- Seat for a hand plane's blade, 45° to the sole; slides 2 mm fore and aft on the iron body. Datum: where bed meets sole.
- Body pads: 4 mm up, 5–16 back; 19 mm up, 32–53 back. Guide rib 6 wide, 12 high. Two 7/32-20 screws 37 back, ±13 sideways, with 12 mm washers.
- Up the bed: 9/32-24 clamp screw at 59.5; a 16.5 mm screw head under the blade, 3.8 deep, sweeping 68.2 to 89; 3 mm pin at 98, 8.5 below, for a 6.4 mm wide yoke; 3 mm rivet at 115 for a 2 mm side lever, whose 10.8 mm disc swings 2.8 each way.
- Behind: 1/4-24 stud, 62 back, 42 up; adjusting tab, 15 wide, on a 7/32-24 screw, 60 back, 25.5 up, its seat tilted 8°.
- Cutting push 300 N, clamp 570 N.
- 20,000 yearly.

So many seats at odd angles call for a casting, and grey iron is stiff and cheap. It is sand cast, then milled on face, feet and back, drilled and tapped.

A 7.5 mm plate forms the bed. Its face is recessed 1.5 mm between narrow lands, so the blade bears on defined places and less is milled. The feet are parallel to the sole, so sliding does not change the depth of cut. Screw slots 7.6 mm long give a 5.56 mm screw its 2 mm of travel, and a 6.4 mm notch runs on the rib.

A bay 21 mm wide and 4.2 mm deep clears the moving screw head by 0.4 mm below. A boss behind it keeps 3.8 mm of wall. Higher up, a 16.4 mm bay lets the disc swing 2.8 mm each way and stops it there.

A 21 mm wide spine down the back carries stud, tab and yoke pin. A 7 mm slot through it passes the yoke.

CAD program (FreeCAD, mm):

```python
"""Frog."""

from math import copysign, degrees, radians, sin, tan

import FreeCAD as App
import Part
from FreeCAD import Vector

ROD_20, TAB_24, QUARTER_24, CAP_24 = (5.56, 1.27), (5.56, 1.058), (6.35, 1.058), (7.14, 1.058)  # 7/32-20, 7/32-24, 1/4-24, 9/32-24
BED_ANGLE, DRAFT = 45, 2
BED = App.Placement(Vector(0, 0, 0), App.Rotation(180, 0, BED_ANGLE))


def bed(u, w=0):
    """y and z of a place on the bed."""
    place = BED.multVec(Vector(0, u, w))
    return place.y, place.z


def on_bed(shape, w=0):
    """A shape drawn on the ground plane, laid along the bed at height w above it."""
    shape.Placement = BED * App.Placement(Vector(0, 0, w), App.Rotation())
    return shape


def both_sides(half):
    """A symmetric outline from its right half. A corner is (x, y), or (x, y, radius) where it is rounded."""
    return [*half, *[(-x, *rest) for x, *rest in reversed(half)]]


PAD_Z = 4
SEAT_Z = 19
SEAT_BACK = -54
FROG_SCREW_X = 13
FROG_SCREW_Y = -37
ADJUSTER_Z, ADJUSTER_TILT, FROG_TRAVEL = 11, 8, (-0.8, 1.2)
FROG_W, FROG_NOSE, FROG_TOP, FROG_EAR, PLATE_T = 49, -4.8, 121, 90, 7.5
FROG_BACK, STUD_FACE, BLOCK_W, SPINE_T = -51, -62, 21, 8
BLOCK_BACK, STUD_SEAT = STUD_FACE - 1.5, 8  # the block is milled up to so far above the stud
WELL_Z, WELL_W, WELL_Y = 25, 18, -36
FROG_SLOT, FROG_SLOT_Y = (6, ROD_20[0] + FROG_TRAVEL[1] - FROG_TRAVEL[0]), FROG_SCREW_Y - sum(FROG_TRAVEL) / 2
NOTCH_W, NOTCH_Z = 6.4, 13.5
FROG_FACE = both_sides([(FROG_W / 2, -10), (FROG_W / 2, FROG_EAR), (18.8, FROG_EAR + 4, 9), (17.5, 113, 14), (8, FROG_TOP, 8)])
RECESS, FROG_PARTING, BASE_FRONT = 1.5, -1.6, -28
FACE_RECESSES = [
    both_sides([(10, 37, 2), (10, 75, 2)]),
    both_sides([(7, 23, 2), (7, 13, 1.5), (21, 13, 1.5), (21, 31, 1.5)]),
    *[[(a, 67, 3), (b, 67, 3), (b, 87, 3), (a, 87, 3)] for a, b in ((14.5, 21), (-21, -14.5))],
]
HEAD_BAY_W, HEAD_BAY_U, HEAD_BAY_R, HEAD_BAY_FLOOR = 21, (68.2, 90), 6, -4.2
HEAD_BOSS = both_sides([(HEAD_BAY_W / 2 + 4, 60), (HEAD_BAY_W / 2 + 4, HEAD_BAY_U[1] + 3.5, 10)])
BAY_W, BAY_U, BAY_R, LEVER_SEAT, STUB_RELIEF, RELIEF_U = 16.4, 98, 3.5, -3, -4.2, (102, 111)
YOKE_SLOT, YOKE_SLOT_U = 7, (81, 105.5)
PIVOT_U = 98
PIVOT_W = -8.5
PIN_D = 3
LUG_D = 9
LUG = both_sides([(LUG_D / 2 + 0.4, 2), (LUG_D / 2, -LUG_D / 2, 4.5)])
CAP_SCREW_U = 59.5
TAB_AT = 8
TAB_DROP = 13.5
TAB_W = 15
STUD_Z = 42
STUD_IN = 7
RIVET_U = 115
RIVET_D = 3
RIVET_PLAY = 0.2
ADJUSTING = App.Placement(Vector(0, SEAT_BACK, ADJUSTER_Z), App.Rotation(Vector(1, 0, 0), 90 - ADJUSTER_TILT))
TAB_SEAT = ADJUSTING * App.Placement(Vector(0, TAB_DROP, TAB_AT), App.Rotation())
YOKE_PIN = Vector(BLOCK_W / 2 + 0.5, *bed(PIVOT_U, PIVOT_W))
# Thread, mouth, direction and depth
FROG_TAPS = [
    (QUARTER_24, Vector(0, STUD_FACE, STUD_Z), Vector(0, 1, 0), STUD_IN + 1),
    (CAP_24, Vector(0, *bed(CAP_SCREW_U)), BED.Rotation.multVec(Vector(0, 0, -1)), 12.5),
    (TAB_24, TAB_SEAT.Base, TAB_SEAT.Rotation.multVec(Vector(0, 0, -1)), 9),
]


def rounded(corners, z=0):
    """The edges of an outline through corners, rounded where they have a radius."""
    points = [Vector(c[0], c[1], z) for c in corners]
    stops = []
    for i, (point, corner) in enumerate(zip(points, corners)):
        if len(corner) == 2:
            stops.append([point])
            continue
        radius = corner[2]
        back = (points[i - 1] - point).normalize()
        ahead = (points[(i + 1) % len(points)] - point).normalize()
        half = back.getAngle(ahead) / 2
        reach = radius / tan(half)
        middle = point + (back + ahead).normalize() * (radius / sin(half) - radius)
        stops.append([point + back * reach, middle, point + ahead * reach])
    edges = []
    for stop, following in zip(stops, stops[1:] + stops[:1]):
        if len(stop) == 3:
            edges.append(Part.Arc(*stop).toShape())
        edges.append(Part.LineSegment(stop[-1], following[0]).toShape())
    return edges


def inset(corners, distance):
    """An anticlockwise outline, moved inwards by distance, or outwards where that is negative."""
    moved = []
    for i, (x, y, *radius) in enumerate(corners):
        point = Vector(x, y, 0)
        before = (point - Vector(*corners[i - 1][:2], 0)).normalize()
        after = (Vector(*corners[(i + 1) % len(corners)][:2], 0) - point).normalize()
        turn = before.cross(after).z
        point = point + (after - before) * (distance / turn)
        moved.append((point.x, point.y, *[r - distance * copysign(1, turn) for r in radius]))
    return moved


def prism(corners, height):
    """An upright solid on an outline."""
    return Part.Face(Part.Wire(rounded(corners))).extrude(Vector(0, 0, height))


def drafted(corners, height, draft):
    """A solid on an anticlockwise outline, narrowing by the draft angle along its height."""
    start = rounded(corners)
    end = rounded(inset(corners, abs(height) * tan(radians(draft))), height)
    faces = [Part.Face(Part.Wire(start)), Part.Face(Part.Wire(end))]
    for near, far in zip(start, end):
        a, b = (near.valueAt(p) for p in (near.FirstParameter, near.LastParameter))
        c, d = (far.valueAt(p) for p in (far.FirstParameter, far.LastParameter))
        if isinstance(near.Curve, Part.Circle):
            angle = degrees(near.LastParameter - near.FirstParameter)
            faces.append(Part.makeLine(a, c).revolve(near.Curve.Center, near.Curve.Axis, angle))
        else:
            faces.append(Part.Face(Part.makePolygon([a, b, d, c, a])))
    return Part.makeSolid(Part.Shell(faces))


def slot(centre, length, width, height):
    """A slot along y, of that overall length, extruded by height."""
    r, h = width / 2, (length - width) / 2
    a, b, c, d = (centre + Vector(x, y, 0) for x, y in ((r, -h), (r, h), (-r, h), (-r, -h)))
    wire = Part.Wire([
        Part.LineSegment(a, b).toShape(),
        Part.Arc(b, centre + Vector(0, h + r, 0), c).toShape(),
        Part.LineSegment(c, d).toShape(),
        Part.Arc(d, centre - Vector(0, h + r, 0), a).toShape(),
    ])
    return Part.Face(wire).extrude(Vector(0, 0, height))


def across(corners, width):
    """A side view (y, z), extruded evenly to both sides."""
    solid = prism(corners, width)
    solid.Placement = App.Placement(Vector(-width / 2, 0, 0), App.Rotation(Vector(1, 1, 1), 120))
    return solid


def frog_casting(stock=0):
    """The frog before it is machined; stock lies on its face and under its feet."""
    rise = 1 / sin(radians(BED_ANGLE))
    nose, foot, base, under = FROG_NOSE, PAD_Z - stock, SEAT_Z - stock, PLATE_T * rise
    # The sloping plate on its base
    plate = across([(nose, foot), (nose, stock * rise - nose), bed(FROG_TOP + 2, stock), bed(FROG_TOP + 2, -4), bed(FROG_EAR, -5),
                    (FROG_BACK, -FROG_BACK - under, 3), (FROG_BACK, base), (-base - under, base), (-foot - under, foot)], FROG_W + 4)
    upper, lower = (on_bed(drafted(FROG_FACE, amount, 1.5), FROG_PARTING) for amount in (5, -40))
    plate = plate.common(upper.fuse(lower))
    # The spine, with the stud's block and the lugs for the yoke pin
    spine = across([(FROG_BACK + 5, base), (BLOCK_BACK, base), (BLOCK_BACK, -BLOCK_BACK - SPINE_T * rise, 2),
                    bed(FROG_TOP, -SPINE_T), bed(FROG_TOP, -3), bed(60, -3)], FROG_W)
    spine = spine.fuse(across([(*bed(PIVOT_U + u, PIVOT_W + w), *radius) for u, w, *radius in LUG], FROG_W))
    spine = spine.common(on_bed(drafted(both_sides([(BLOCK_W / 2, 40), (BLOCK_W / 2, FROG_TOP - 1, 7)]), -30, DRAFT), -3))
    # The boss that walls the bay for the cap iron screw's head
    boss = on_bed(drafted(HEAD_BOSS, 3 - SPINE_T, DRAFT), -3)
    casting = plate.fuse(spine).fuse(boss).removeSplitter()
    # Recesses in the face, between the lands
    for corners in FACE_RECESSES:
        casting = casting.cut(on_bed(drafted(corners, RECESS + stock, -8), -RECESS))
    return casting


frog = frog_casting()

# Wells and slots for the frog screws, notch for the guide rib, seats for the stud and the tab
for side in (1, -1):
    frog = frog.cut(slot(Vector(side * FROG_SCREW_X, WELL_Y + 10, WELL_Z), 20 + WELL_W, WELL_W, 25))
for side in (1, -1):
    frog = frog.cut(slot(Vector(side * FROG_SCREW_X, FROG_SLOT_Y, WELL_Z), FROG_SLOT[1], FROG_SLOT[0], SEAT_Z - WELL_Z))
frog = frog.cut(Part.makeBox(FROG_W, 40, SEAT_Z, Vector(-FROG_W / 2, BASE_FRONT - 40, 0)))
frog = frog.cut(Part.makeBox(NOTCH_W, 60, NOTCH_Z, Vector(-NOTCH_W / 2, -60, 0)))
frog = frog.cut(Part.makeBox(FROG_W, 10, STUD_Z + STUD_SEAT, Vector(-FROG_W / 2, STUD_FACE - 10, 0)))
tab_seat = Part.makeBox(FROG_W, 30, 10, Vector(-FROG_W / 2, TAB_W / 2 - 30, 0))
tab_seat.Placement = TAB_SEAT
frog = frog.cut(tab_seat)

# Bays for the cap iron screw's head and the lateral lever, slot for the yoke
frog = frog.cut(on_bed(prism(both_sides([(HEAD_BAY_W / 2, u, HEAD_BAY_R) for u in HEAD_BAY_U]), HEAD_BAY_FLOOR)))
for ends, floor in (((BAY_U, FROG_TOP + 10), LEVER_SEAT), (RELIEF_U, STUB_RELIEF)):
    frog = frog.cut(on_bed(prism(both_sides([(BAY_W / 2, u, BAY_R) for u in ends]), floor)))
frog = frog.cut(
    on_bed(slot(Vector(0, sum(YOKE_SLOT_U) / 2, 0), YOKE_SLOT_U[1] - YOKE_SLOT_U[0], YOKE_SLOT, PIVOT_W - LUG_D / 2 - 0.5))
)
frog = frog.cut(
    Part.makeCylinder((RIVET_D + RIVET_PLAY) / 2, 10, Vector(0, *bed(RIVET_U)), BED.Rotation.multVec(Vector(0, 0, -1)))
)
frog = frog.cut(Part.makeCylinder(PIN_D / 2, FROG_W, YOKE_PIN, Vector(-1, 0, 0)))
for (d, _), mouth, direction, depth in FROG_TAPS:
    frog = frog.cut(Part.makeCylinder(d / 2, depth, mouth, direction))

result = frog.removeSplitter()
Part.show(result)
```
